Cables and switches in an air-shower cabinet stand next to its filtered air. This upright wall keeps them apart. Sizes in mm, from the chamber wall's inner face and the floor.

- It fills the 288.8 between chamber wall and filter wall, from a bulkhead at 620 to a deck at 1988.8. The deck's rim hangs to 1970 along the chamber wall.
- The riser is coated and wired after the cabinet is welded, through an opening here. Its lid, on the clean side, is 150 x 1140, centred 84.4 out and 1280 up, on a sponge 30 wide. It has 14 M5 screws in two columns 120 apart, pitch 185.
- The filter's front is 164.8 out; the lid must clear it.
- Riser side: five cable brackets, feet 187 to 207 out, and an M5 earth stud 74.4 out, 1870 up.
- Clean side: up to 375 Pa. After coating, a sealant fillet with legs of 6 shuts all edges and corner gaps there.
- 240 a year; no press tools.

The riser becomes a closed shaft once the cabinet is welded, so the opening decides this part. A slot of 90 x 1080 reaches over about four fifths of its height, for the spray gun first and for hands and cables later. The lid laps it by 30 all round and ends 159.4 out, 5 short of the filter's front, so it comes off with the filter in place.

The wall is 1.2 mm DC01, laser cut, folded and powder-coated with the cabinet. Four flanges, 20 deep, turn into the riser, which keeps their edges out of the clean air. The side flanges stop at 1969, below the deck's hanging rim.

Air presses with 375 Pa x 0.289 x 1.369 m² = 148 N, shared by welds on all four sides. The 14 lid screws need 6.4 holes for clinch nuts, as the sheet is too thin to tap. Beyond the screws, some 140 of plain sheet remains for the brackets. The earth stud has a 5 hole, 20 above the lid.

The part in OpenSCAD (millimetres):

```openscad
// Partition. Keeps the cable riser and the backs of the switches out of the clean plenum
// Origin in the middle of its clean face, 144.4 out from the chamber wall and 1304.4 above the floor; x runs outward, y up and z into the riser

$fn = 96;

HEIGHT = 2140;
ROOF_H = 150;
CABINET_H = HEIGHT - ROOF_H;
SKIN = 1.2;
CLINCH_M5 = 6.4;  // holes for self-clinching nuts
STUD_D = 5;  // M5 is the largest flush-head stud that clinches in 1.2 sheet
PANEL_R = 5;  // corners of screwed panels and of their openings
eps = 0.1;

function grid(us, vs) = [for (v = vs, u = us) [u, v]];

function row(count, pitch) = [for (k = [0 : count - 1]) (k - (count - 1) / 2) * pitch];

FLANGE = 20;
BULKHEAD_Z = 620;
PLENUM_H = CABINET_H - SKIN - BULKHEAD_Z;
PLENUM_Z = BULKHEAD_Z + PLENUM_H / 2;
FILTER_WALL = 290;  // from the chamber wall's face in the chamber, so the wall's own 1.2 comes off
PARTITION_W = FILTER_WALL - SKIN;
EARTH_U = -70;
EARTH_Z = 1870;
HEPA_Z = 1280;
GASKET_W = 30;
// wholly in front of the HEPA filter
HATCH_W = 90;
HATCH_H = 1080;
HATCH_U = -60;
HATCH_Z = HEPA_Z;
HATCH_SCREWS = grid(row(2, HATCH_W + GASKET_W), row(7, 185));

// Holes at places, right through the sheet.
module drill(places, diameter) {
    for (place = places)
        translate([place.x, place.y, -eps])
            cylinder(d = diameter, h = SKIN + 2 * eps);
}

// A rectangular opening with rounded corners.
module cut_out(width, height, corner) {
    translate([0, 0, -eps])
        linear_extrude(SKIN + 2 * eps)
            offset(r = corner)
                square([width - 2 * corner, height - 2 * corner], center = true);
}

// Section of a flange folded up from the flat; inside radius of one gauge.
module folded(depth, gauge) {
    steps = $fn / 4;
    outer = [for (k = [0 : steps]) let (a = -90 + 90 * k / steps)
        [2 * gauge * cos(a), 2 * gauge + 2 * gauge * sin(a)]];
    inner = [for (k = [0 : steps]) let (a = -90 * k / steps)
        [gauge * cos(a), 2 * gauge + gauge * sin(a)]];
    polygon(concat(
        [[-gauge, 0]],
        outer,
        [[2 * gauge, depth], [gauge, depth]],
        inner,
        [[-gauge, gauge]]
    ));
}

// A flat on z = 0 with a flange folded up beyond each of its edges in folds (anticlockwise, from and to).
module flanged(corners, folds, depth, gauge) {
    linear_extrude(gauge)
        polygon(corners);
    for (fold = folds) {
        back = fold[0] - fold[1];
        translate([fold[1].x, fold[1].y, 0])
            rotate([90, 0, atan2(back.y, back.x) + 90])
                linear_extrude(norm(back))
                    folded(depth, gauge);
    }
}

// A tray with four flanges, by its outside sizes; the relief shortens the side flanges at the two top corners.
module pan(length, width, depth, gauge, side_relief = 0) {
    x = length / 2 - 2 * gauge;
    y = width / 2 - 2 * gauge;
    folds = [
        [[-x, -y], [x, -y]],
        [[x, -y], [x, y - side_relief]],
        [[x, y], [-x, y]],
        [[-x, y - side_relief], [-x, -y]]
    ];
    flanged([[-x, -y], [x, -y], [x, y], [-x, y]], folds, depth, gauge);
}

module partition() {
    difference() {
        pan(PARTITION_W, PLENUM_H, FLANGE, SKIN, side_relief = FLANGE - 3);
        translate([HATCH_U, HATCH_Z - PLENUM_Z, 0]) {
            cut_out(HATCH_W, HATCH_H, PANEL_R);
            drill(HATCH_SCREWS, CLINCH_M5);
        }
        drill([[EARTH_U, EARTH_Z - PLENUM_Z]], STUD_D);
    }
}

partition();
```
